A fixed cross-axle through the mast of an elliptical trainer carries a rocking handle lever on each side. Measured from the mast's centre plane, the mast's faces are at 20 mm, and each lever runs on two 6005 bearings (25 mm bore, 12 mm wide) whose outermost faces are at 104 and 156 mm; the levers must come off outward with hand tools. In the worst case one lever is pushed with 400 N at 306 mm from the centre plane and 273 N at 218 mm, both in the same horizontal direction, and this reverses with each stride. We need 2,000 a year.

Both forces act outside the bearings, so the axle is a cantilever on each side. At the mast's face the moment is 400 x 286 + 273 x 198 = 168 N m. A plain 25 mm bar would see 110 MPa there, next to the weld. With 30 mm between the levers it drops to 63 MPa.

So I start from 30 mm bright bar in S355, which needs no turning in the middle, and turn a journal of 24.98 mm at each end for the bearings to slide on. The step at 104 mm stops the inner bearing. The journal's root sees 112 N m, or 73 MPa.

Each journal ends at 156.2 mm, 0.2 mm beyond the bearing. A washer under an M10 bolt in the tapped end therefore seats on the axle and retains the lever without squeezing it. The axle is welded through the mast.

The model, in FreeCAD:

```python
"""Mast axle."""

import FreeCAD as App
import Part
from FreeCAD import Vector

TAP_DRILL = {3: 2.5, 4: 3.3, 5: 4.2, 6: 5, 8: 6.8, 10: 8.5}
HOUSING_Y = 26
SWING_Y = 130
MAST_AXLE_D = 30
JOURNAL_D = 24.98
PIVOT_PLAY = 0.2
JOURNAL_END = SWING_Y + HOUSING_Y + PIVOT_PLAY
THREAD_DEPTH, DRILL_DEPTH = 18, 24


def chamfered_rod(d, end, edge=0.5):
    """A rod from -end to end along z, with its outer corners chamfered."""
    rod = Part.makeCylinder(d / 2, 2 * end, Vector(0, 0, -end))
    return rod.makeChamfer(edge, [e for e in rod.Edges if isinstance(e.Curve, Part.Circle)])


def tapped_end(body, d, side):
    face = Vector(0, 0, side * JOURNAL_END)
    inward = Vector(0, 0, -side)
    drill = Part.makeCylinder(TAP_DRILL[d] / 2, DRILL_DEPTH, face, inward)
    thread = Part.makeCylinder(d / 2, THREAD_DEPTH, face, inward)
    return body.cut(drill).cut(thread)


axle = chamfered_rod(MAST_AXLE_D, SWING_Y - HOUSING_Y).fuse(chamfered_rod(JOURNAL_D, JOURNAL_END))
for side in (-1, 1):
    axle = tapped_end(axle, 10, side)

result = axle.removeSplitter()
Part.show(result)
```
